The battery of a freestyle quadcopter lies on a flat roof plate under a strap, and it must not slide or sit on screw heads. Design what goes between them.

From the body's centre, x right and y forward, in mm: button heads 5.7 across and 1.65 high stand at (±14, ±27.7). The roof is 30.4 wide between them. These openings in it should stay open:

- two long windows with corners (2.9, 11.4), (10.2, 7.3), (10.2, -24.7) and (2.9, -20.6), one each side of the centre line;
- two cross slots, 20.2 x 4.2, at y = 16.3 and -31.4.

An antenna socket with a 7 mm hole sits at y = -55.4 and needs room for its nut. The battery weighs 220 g and presses with 24 N at full thrust. The part should go on last, without tools. Yearly need: 2,000.

Grip and a soft seat call for foam. I use dense EVA sheet that comes embossed on its face and self-adhesive on its back, so it goes on by hand. The dimples, 0.2 mm deep, belong to the sheet.

At 3 mm it stands 1.35 mm above the screw heads. The 24 N is spread over most of its face, so it should not squash down to them.

The pad is about 67 mm long and 32 mm wide, so it overhangs the roof's straight sides by 0.8 mm. It stops short of the front heads, and two notches of 3.2 mm radius clear the rear ones by 0.35 mm. The tail ends near y = -44, about 8 mm from the edge of the antenna hole.

The long windows repeat those in the roof. The cross slots have bowed sides, 3.4 mm apart at the ends and about 5.5 mm in the middle. A steel-rule die cuts the outline and all openings in one stroke.

The model, in CadQuery:

```python
"""Battery pad. Its dimpled face grips the battery."""

import math
import cadquery as cq

PAD_T = 3
MIDDLE_POST = (14, 27.7)
LONG_WINDOW = [(2.9, 11.4, 1.2), (10.2, 7.3, 3), (10.2, -24.7, 1.2), (2.9, -20.6, 3)]  # the roof has the same
CROSS_SLOT_Y = (16.3, -31.4)
CROSS_SLOT_L = 20.2
PAD_X = 16
PAD_OUTLINE = [(15, 20.3, 2.5, 70), (PAD_X, 6), (PAD_X, -33.8, 1.5, 70), (0, -44, 2)]
PAD_NOSE_BOW = 43
PAD_NOTCH_D, PAD_NOTCH_R = 6.4, 1.4
PAD_SLOT_END_W, PAD_SLOT_BOW, PAD_SLOT_R = 3.4, 50, 1.4
DIMPLE_PITCH, DIMPLE_W, DIMPLE_DEPTH, DIMPLE_TAPER = 1.6, 1.1, 0.2, 35  # the sheet's own embossing


def left_and_right(*places):
    return [(side * x, y) for x, y in places for side in (1, -1)]


def in_full(corners):
    return [(*corner, 0, 0)[:4] for corner in corners]


def both_halves(half, bow=0):
    """A symmetric outline from its right half. bow: the radius of the edge that closes it."""
    right = in_full(half)
    arcs = [bow, *(arc for *_, arc in right)]
    left = [(-x, y, r, arc) for (x, y, r, _), arc in zip(right, arcs)][::-1]
    if right[-1][0] == 0:
        right.pop()
    if left[-1][0] == 0:
        left.pop()
    return right + left


def outline(corners):
    """The plate inside a list of corners."""
    corners = in_full(corners)
    sketch = cq.Workplane("XY").moveTo(*corners[0][:2])
    for (*_, arc), following in zip(corners, corners[1:] + corners[:1]):
        if arc:
            sketch = sketch.radiusArc(following[:2], arc)
        else:
            sketch = sketch.lineTo(*following[:2])
    plate = sketch.close().extrude(PAD_T)
    for x, y, radius, _ in corners:
        if radius:
            plate = plate.edges(cq.selectors.NearestToPointSelector((x, y, PAD_T / 2))).fillet(radius)
    return plate


def pad_plate():
    """Its notches clear the rear middle screws."""
    half_l, half_w = CROSS_SLOT_L / 2, PAD_SLOT_END_W / 2
    cross_slot = outline(both_halves([(half_l, half_w, PAD_SLOT_R), (half_l, -half_w, PAD_SLOT_R, PAD_SLOT_BOW)], PAD_SLOT_BOW))
    notch_x, notch_y = MIDDLE_POST[0], -MIDDLE_POST[1]
    notches = (
        cq.Workplane("XY")
        .pushPoints(left_and_right((notch_x + PAD_NOTCH_D / 2, notch_y)))
        .slot2D(2 * PAD_NOTCH_D, PAD_NOTCH_D)
        .extrude(PAD_T)
    )

    def at_mouth(edge):
        center = edge.Center()
        return math.isclose(abs(center.x), PAD_X, abs_tol=1e-3) and math.isclose(
            abs(center.y - notch_y), PAD_NOTCH_D / 2, abs_tol=1e-3
        )

    plate = outline(both_halves(PAD_OUTLINE, PAD_NOSE_BOW)).cut(notches)
    plate = plate.edges("|Z").filter(at_mouth).fillet(PAD_NOTCH_R)
    window = outline(LONG_WINDOW)
    plate = plate.cut(window).cut(window.mirror("YZ"))
    for y in CROSS_SLOT_Y:
        plate = plate.cut(cross_slot.translate((0, y, 0)))
    return plate


pad = pad_plate()
dimple = (
    cq.Workplane("XY", origin=(0, 0, PAD_T))
    .polygon(4, DIMPLE_W * math.sqrt(2))
    .extrude(-DIMPLE_DEPTH, taper=DIMPLE_TAPER)
    .val()
)

box, row = pad.val().BoundingBox(), DIMPLE_PITCH * math.sqrt(2)
across, along = int(box.xlen / row), int(box.ylen / row)
dimples = []
for nx, ny in [(across, along), (across + 1, along + 1)]:  # a grid, and another in its gaps
    grid = cq.Workplane("XY", origin=(box.center.x, box.center.y, 0)).rarray(row, row, nx, ny)
    dimples += grid.eachpoint(lambda place: dimple.moved(place), True).vals()

result = pad.cut(cq.Compound.makeCompound(dimples))
```
